A servo motor's encoder sits under a cast cover that must keep out dust and water jets (IP65). This part seals the joint.

Measured from the motor's axis:
- Both faces are 40 mm square, with a 7.5 mm groove in two opposite corners, rounded at R4 inside.
- The faces stop 0.65 mm apart, metal to metal, on two lands at ±(17.6, 11.8). Each land is 3.6 mm across and cut flat at x = ±18.8.
- A round platform, 34 mm across, stands in the middle.
- Tie bolt heads lie open in one face at ±(15.2, 15.2).
- The cover's plain walls are 1.6 mm thick. In each land's corner a block thickens them: it starts 11.2 mm out in x and 8.3 mm out in y, and its inner side is a 45° flat 17.3 mm from the axis.
- The joint runs at about 90 °C, with some machine oil about.
- 100,000 a year.

Oil and 90 °C point to NBR. A free thickness of 0.8 mm in a 0.65 mm gap gives 0.15 mm of squeeze, about a fifth. The lands set it, so screw torque does not matter.

The outline is drawn 0.15 mm inside the 40 mm square, which gives the squeezed rubber some room to spread. The round opening clears the platform by 0.1 mm, and so do the cut-outs round the lands.

The screws pass through the lands, so the seal has to run inward of them. There the sheet is over 2 mm wide, and the cover's corner blocks press about 1.6 mm of it. Along the plain walls 1.5 mm of it is pressed. The sheet also runs unbroken over the tie bolt heads.

Outside each land only a 0.95 mm web remains. It is part of the handling shape, not the seal. Webs that narrow are hard to cut cleanly in soft sheet, so the part is pressed in a mould.

CAD program (CadQuery, mm):

```python
"""Cover gasket. Drawn at its free thickness; the cover squeezes it by a fifth, in a closed band 1.5 wide or more inward of all screws and bolts."""

import cadquery as cq

SQUARE = 40
CORNER_R = 2
GROOVE = 7.5  # way for the mounting screws, in two opposite corners
GROOVE_R = 4
GROOVE_EDGE_R = 1.1
PLATFORM_D = 34
COVER_SCREW_AT = (17.6, 11.8)
LAND_D, LAND_FLAT = 3.6, 1.2  # a land at each screw seats on the bracket and limits the gasket's squeeze
GASKET_INSET = 0.15
GASKET_T = 0.8  # before it is squeezed


def both(x, y):
    return [(x, y), (-x, -y)]


COVER_HOLES = both(*COVER_SCREW_AT)


def body(thickness, inset=0.0):
    """The square with its two screw grooves."""
    half, wall = SQUARE / 2 - inset, SQUARE / 2 - GROOVE - inset
    corners = [(half, half, CORNER_R), (-wall, half, GROOVE_EDGE_R), (-wall, wall, GROOVE_R + inset), (-half, wall, GROOVE_EDGE_R)]
    corners += [(-x, -y, r) for x, y, r in corners]
    return rounded_polygon(corners, thickness)


def rounded_polygon(corners, thickness):
    """A plate through (x, y, radius) corners, centred on z = 0."""
    plate = (
        cq.Workplane("XY", origin=(0, 0, -thickness / 2))
        .polyline([c[:2] for c in corners])
        .close()
        .extrude(thickness)
    )
    for x, y, r in corners:
        plate = plate.edges("|Z").edges(cq.selectors.NearestToPointSelector((x, y, 0))).fillet(r)
    return plate


def lands(thickness, more=0.0):
    """Round a cover screw, and flat toward the outside, which leaves the gasket a web there."""
    return (
        cq.Workplane("XY", origin=(0, 0, -thickness / 2))
        .pushPoints(COVER_HOLES)
        .circle(LAND_D / 2 + more)
        .extrude(thickness)
        .intersect(cq.Workplane("XY").box(2 * (COVER_SCREW_AT[0] + LAND_FLAT + more), SQUARE, thickness))
    )


platform = cq.Workplane("XY").cylinder(GASKET_T, PLATFORM_D / 2 + 0.1)

gasket = body(GASKET_T, GASKET_INSET).cut(platform).cut(lands(GASKET_T, 0.1))

result = gasket
```
